- Job: holds the floating body of a small coolant coupling in a chassis port. Lightness matters; salt air.
- Positions are from the chassis face, + to the front.
- Chassis: four M3 threads on an 18 mm square; port mouth 16.2 mm, 10 mm deep. Room 27 mm square, 8 mm in front.
- Body, passing through: nose 13.6 mm, over which this part slides on; neck 13 mm down to +1.8; then 13.44 mm back to a 15.8 mm collar at -8.65. It needs 0.25 mm of radial float on the 13.44 and about 0.15 mm of end play to the collar.
- An O-ring, 12.5 x 1.8 mm, centres the neck at +2.9.
- A flat retaining ring for a 14 mm bore (groove 14.72 mm, section 1.14 x 0.46) ties it to a body groove at +0.55 to +1.15.
- Collar thrust forward: 360 N working, 910 N at burst. Push to the rear: 220 N.
- 5,000 a year.

The part has to be light and stand salt, so I turn it from 6061-T6 bar and hard anodise it. The 14 mm bore leaves 0.28 mm round the body, and 0.25 after coating. A 16 mm barrel locates in the port and runs 8.5 mm back, 0.15 short of the collar. Inside its chamfers the end face is 23 mm², so 910 N gives only 39 MPa.

The centring groove is 16 mm across, which squeezes the cord 0.3 mm on the neck. At 2.4 mm wide it still has room for the ring while the 13.6 mm nose passes. A groove that size would sever the barrel, so it lies in the 4.2 mm flange, with the retaining ring's groove behind it. A 1 mm vent opens between the two, so nothing is trapped behind the O-ring.

The flange is milled 24 mm square after turning, which leaves its corners round at 32.4 mm. Its holes are 3.4 mm.

The part in CadQuery (millimetres):

```python
"""Mounting sleeve. z runs from the front of the boss to the rear; the chassis face is at z = 5.7."""

import cadquery as cq

EDGE = 0.2  # small chamfers
BODY_RING = 14.72, 1.14, 0.46  # series VHM-14, keeps the body in the mounting sleeve
MOUNT_L = 14.2
BOSS_D, BOSS_L = 17.7, 1.5
RELIEF_W, RELIEF_DEPTH = 0.5, 0.2  # undercut at the root of the boss
FLANGE, FLANGE_T, CORNER_D = 24, 4.2, 32.4
HOLE_D, HOLE_PITCH = 3.4, 18  # clearance for M3, ISO 273
BARREL_D, BARREL_EDGE = 16, 0.3
CENTRING_GROOVE_D, CENTRING_GROOVE_Z, CENTRING_GROOVE_W = 16, 1.6, 2.4  # has room for its ring while the nose passes through
RING_GROOVE_Z, RING_GROOVE_W = 4.4, 0.8  # for the body ring and the end play
VENT_D = 1
MOUNT_BORE = 14  # passes over the nose
RELIEF_D, RELIEF_Z, FLANGE_END = BOSS_D - 2 * RELIEF_DEPTH, BOSS_L - RELIEF_W, BOSS_L + FLANGE_T
VENT_Z = (CENTRING_GROOVE_Z + CENTRING_GROOVE_W + RING_GROOVE_Z) / 2


def turned(*corners):
    """Revolves a half section of (diameter, z) corners."""
    section = cq.Workplane("XZ").polyline([(d / 2, z) for d, z in corners]).close()
    return section.revolve(360, (0, 0, 0), (0, 1, 0))


def groove(outer, z, width):
    return cq.Workplane("XY", origin=(0, 0, z)).circle(outer / 2).extrude(width)


mount = turned(
    (MOUNT_BORE, EDGE), (MOUNT_BORE + 2 * EDGE, 0), (BOSS_D, 0), (BOSS_D, RELIEF_Z),
    (RELIEF_D, RELIEF_Z + RELIEF_DEPTH), (RELIEF_D, BOSS_L), (CORNER_D, BOSS_L),
    (CORNER_D, FLANGE_END), (BARREL_D, FLANGE_END), (BARREL_D, MOUNT_L - BARREL_EDGE),
    (BARREL_D - 2 * BARREL_EDGE, MOUNT_L), (MOUNT_BORE + 2 * EDGE, MOUNT_L), (MOUNT_BORE, MOUNT_L - EDGE),
)
mount = mount.cut(groove(CENTRING_GROOVE_D, CENTRING_GROOVE_Z, CENTRING_GROOVE_W))
mount = mount.cut(groove(BODY_RING[0], RING_GROOVE_Z, RING_GROOVE_W))

outline = (
    cq.Workplane("XY")
    .rect(FLANGE, FLANGE)
    .rarray(HOLE_PITCH, HOLE_PITCH, 2, 2)
    .circle(HOLE_D / 2)
    .extrude(MOUNT_L)
)
mount = mount.intersect(outline)

# vents the room behind the centring ring
vent = cq.Workplane("YZ").center(0, VENT_Z).circle(VENT_D / 2).extrude(FLANGE / 2)
result = mount.cut(vent)
```
